- Rear wall of a servo motor: it centres the rear bearing and carries a holding brake in front and an encoder behind.
- Datum: the housing's rear end; lengths run rearward. Places and angles are seen from the front, with angles anticlockwise from the right.
- Housing: bore 56.5 H6, eight M3 threads at (±27, ±17) and (±17, ±27) mm, and a 2.2 mm pin hole, 4 mm deep, at (13, 27.8) mm.
- Brake: 52 mm body whose back lies at 7 mm; three M3 threads 23.25 mm from the axis at 65°, 185° and 305°, and a 2.2 mm pin hole, 4 mm deep, on the same circle at 225°. Its wires must meet a window, so its angle counts.
- Bearing 10 x 22 x 6, from 7.7 to 13.7 mm, free to slide; behind it a wave washer with 0.8 mm of room.
- Encoder parts: bores of 16.1 and 16.2 mm, on a face at 16 mm, with three M2 screws at 17 mm radius, at 30°, 150° and 270°. Their magnet's holder, on the shaft's end, is 9.2 mm across its corners and reaches from 13.7 to 17.7 mm.
- Plastic cover: bore 55.3 mm, starts at 4 mm. Both joints keep out splashes.
- Loads: 57 N across the bearing, 1.8 N m from the brake. 50,000 a year.

Five fits share one axis here, from brake to encoder. The blank is die-cast in A380 with 0.5 mm of stock, then turned from both sides, so the casting's own errors drop out.

The front spigot is 56.49 mm, 0.01 under the housing's bore, because it centres the rotor. It doubles as the wall of a 52.1 mm socket for the brake, whose floor lies 7 mm behind the housing's end, which saves that much length. The bearing seat follows, 22.01 mm, so the outer ring can slide under the washer.

Behind the socket a 4.5 mm web takes the brake's screws. The cover's spigot is 54.8 mm, and its O-ring groove lies behind the socket's floor, where the metal is thick. The front groove leaves 1.4 mm to the socket.

Two 2 mm pins clock the shield to the housing and the brake to the shield. Three lugs on the bearing boss carry the encoder's M2 threads, and a 16 mm pilot, 2 mm long, centres its parts.

The part in CadQuery (millimetres):

```python
"""Rear shield. z = 0 is the housing's rear end and z points forward, to the brake, so lengths rearward are negative; y points up."""

from math import atan2, cos, degrees, hypot, radians, sin, sqrt, tan
import cadquery as cq

FRAME = 60
FLAT, WAIST_D, EDGE_R = 40, 61, 1.2
HOUSING_REAR = -95
COVER_FRONT = -99
TIE_U, TIE_V = 27, 17  # the body screws stand round like a pinwheel
TIE_R, TIE_ANGLE = hypot(TIE_U, TIE_V), degrees(atan2(TIE_V, TIE_U))
TIES = [TIE_ANGLE + 90 * k for k in range(4)]
COVER_TIES = [90 - a for a in TIES]
CLEAR = {2: 2.4, 2.5: 2.9, 3: 3.4}
PITCH = {2: 0.4, 2.5: 0.45, 3: 0.5, 4: 0.7}
STOCK = 0.5
LEAD_IN = 0.5
SHIELD_PLAY = 0.01  # the shields' spigots, js6 in bores of H6, centre the rotor in the stator
CAST_DRAFT = 1.5
CAST_R = 0.6
GROOVE_W = 1.3
GROOVE_DEPTH = 0.8
SEAT_PLAY = 0.01
PIN_D = 2
BRAKE_D = 52
BRAKE_R = 23.25
BRAKE_SINK = 7  # into the rear shield
BRAKE_SCREWS = (65, 185, 305)
REAR_T = HOUSING_REAR - COVER_FRONT
REAR_BORE, REAR_SPIGOT_L, REAR_GROOVE = 56.5, 4.5, 2.8
COVER_SPIGOT_D, COVER_SPIGOT_L, COVER_GROOVE = 54.8, 7.5, -8.4
COVER_GROOVE_W = 2
COVER_GROOVE_D = 52.7
REAR_WEB = -REAR_T - COVER_SPIGOT_L
SHIELD_PIN = (13, 27.8)
BRAKE_PIN_ANGLE = 225
REAR_BEARING = (10, 22, 6)
REAR_SEAT_L, REAR_BOSS_D, REAR_BOSS_L, REAR_HOLE = 14.5, 28, 16, 13
ENCODER_PILOT_D, ENCODER_PILOT_L = 16, 2
POST_R = 17
POSTS = (30, 150, 270)
POST_THREAD_L = 5.6


def polar(r, angle):
    return r * cos(radians(angle)), r * sin(radians(angle))


def turned(*corners):
    """A round piece from its outline (radius, z)."""
    return cq.Workplane("XZ").polyline(corners).close().revolve(360, (0, 0, 0), (0, 1, 0))


def ring_section(inner_d, outer_d, z0, z1):
    return turned((inner_d / 2, z0), (outer_d / 2, z0), (outer_d / 2, z1), (inner_d / 2, z1))


def edges_at(part, z, outer=FRAME):
    """The edges that lie flat at that height, within a radius."""
    return part.edges().filter(lambda e: all(abs(p.z - z) < 0.01 and hypot(p.x, p.y) <= outer for p in e.positions([0, 0.5, 1])))


def tap_hole(size, thread_l):
    """A blind tapped hole, downward from the place: the thread, and the drill's lead below it."""
    core, depth = (size - PITCH[size]) / 2, thread_l + 3 * PITCH[size]
    return turned((0, 0), (size / 2, 0), (size / 2, -thread_l), (core, -thread_l), (core, -depth), (0, -depth - core * tan(radians(20))))


def body_outline():
    """The body's section."""
    return (
        cq.Sketch()
        .circle(WAIST_D / 2)
        .rect(FRAME, FRAME, mode="i")
        .rect(FRAME, FLAT)
        .rect(FLAT, FRAME)
        .clean()
        .vertices()
        .fillet(EDGE_R)
        .reset()
    )


def hub_outline():
    """The bearing boss with three lugs for the encoder, their inner corners rounded."""
    boss_r, lug_r, corner_r = REAR_BOSS_D / 2, 3, 0.8
    root_x = sqrt((boss_r + corner_r) ** 2 - (lug_r + corner_r) ** 2)
    root_angle = degrees(atan2(lug_r + corner_r, root_x))

    def on_lug(x, y, angle):
        return polar(hypot(x, y), angle + degrees(atan2(y, x)))

    outline = cq.Workplane("XY", origin=(0, 0, REAR_WEB)).moveTo(*on_lug(root_x, -lug_r, POSTS[0]))
    for a in POSTS:
        outline = (
            outline.lineTo(*on_lug(POST_R, -lug_r, a))
            .threePointArc(polar(POST_R + lug_r, a), on_lug(POST_R, lug_r, a))
            .lineTo(*on_lug(root_x, lug_r, a))
            .tangentArcPoint(polar(boss_r, a + root_angle), relative=False)
            .threePointArc(polar(boss_r, a + 60), polar(boss_r, a + 120 - root_angle))
            .tangentArcPoint(on_lug(root_x, -lug_r, a + 120), relative=False)
        )
    return outline.close()


spigot, socket, seat = (REAR_BORE - SHIELD_PLAY) / 2, (BRAKE_D + 0.1) / 2, (REAR_BEARING[1] + SEAT_PLAY) / 2
ring, lip, pilot, end = COVER_SPIGOT_D / 2, REAR_WEB, ENCODER_PILOT_D / 2, -REAR_BOSS_L - ENCODER_PILOT_L

# drafted flange, faced off at the housing
shield = (
    cq.Workplane("XY", origin=(0, 0, STOCK))
    .placeSketch(body_outline())
    .extrude(-REAR_T - STOCK, taper=CAST_DRAFT)
    .cut(cq.Workplane("XY").box(2 * FRAME, 2 * FRAME, 2 * STOCK, centered=(True, True, False)))
)

# housing spigot, cover spigot, encoder pilot
shield = shield.union(
    turned((0, REAR_SPIGOT_L), (spigot - LEAD_IN, REAR_SPIGOT_L), (spigot, REAR_SPIGOT_L - LEAD_IN), (spigot, 0),
           (ring, -REAR_T), (ring, lip + LEAD_IN), (ring - LEAD_IN, lip), (pilot, lip),
           (pilot, end + 0.3), (pilot - 0.3, end), (0, end))
)

# bearing boss with three lugs for the encoder
shield = shield.union(hub_outline().extrude(-REAR_BOSS_L - REAR_WEB, taper=2))
shield = edges_at(shield, REAR_WEB, outer=POST_R + 3.5).fillet(CAST_R)

# socket for the brake, bearing seat
shield = shield.cut(
    turned((0, REAR_SPIGOT_L), (socket + LEAD_IN, REAR_SPIGOT_L), (socket, REAR_SPIGOT_L - LEAD_IN),
           (socket, -BRAKE_SINK), (seat + LEAD_IN, -BRAKE_SINK), (seat, -BRAKE_SINK - LEAD_IN), (seat, -REAR_SEAT_L),
           (REAR_HOLE / 2, -REAR_SEAT_L), (REAR_HOLE / 2, end - 2), (0, end - 2))
)
shield = shield.cut(ring_section(REAR_BORE - 2 * GROOVE_DEPTH, FRAME, REAR_GROOVE - GROOVE_W, REAR_GROOVE))
shield = shield.cut(ring_section(COVER_GROOVE_D, FRAME, COVER_GROOVE - COVER_GROOVE_W, COVER_GROOVE))

shield = (
    shield.copyWorkplane(cq.Workplane("XY", origin=(0, 0, REAR_SPIGOT_L)))
    .pushPoints([polar(TIE_R, a) for a in TIES + COVER_TIES] + [polar(BRAKE_R, a) for a in BRAKE_SCREWS])
    .hole(CLEAR[3])
)
shield = (
    shield.copyWorkplane(cq.Workplane("XY", origin=(0, 0, REAR_SPIGOT_L)))
    .pushPoints([SHIELD_PIN, polar(BRAKE_R, BRAKE_PIN_ANGLE)])
    .hole(PIN_D)
)

post_hole = tap_hole(2, POST_THREAD_L).rotate((0, 0, 0), (1, 0, 0), 180)
for angle in POSTS:
    shield = shield.cut(post_hole.translate((*polar(POST_R, angle), -REAR_BOSS_L)))

result = shield
```
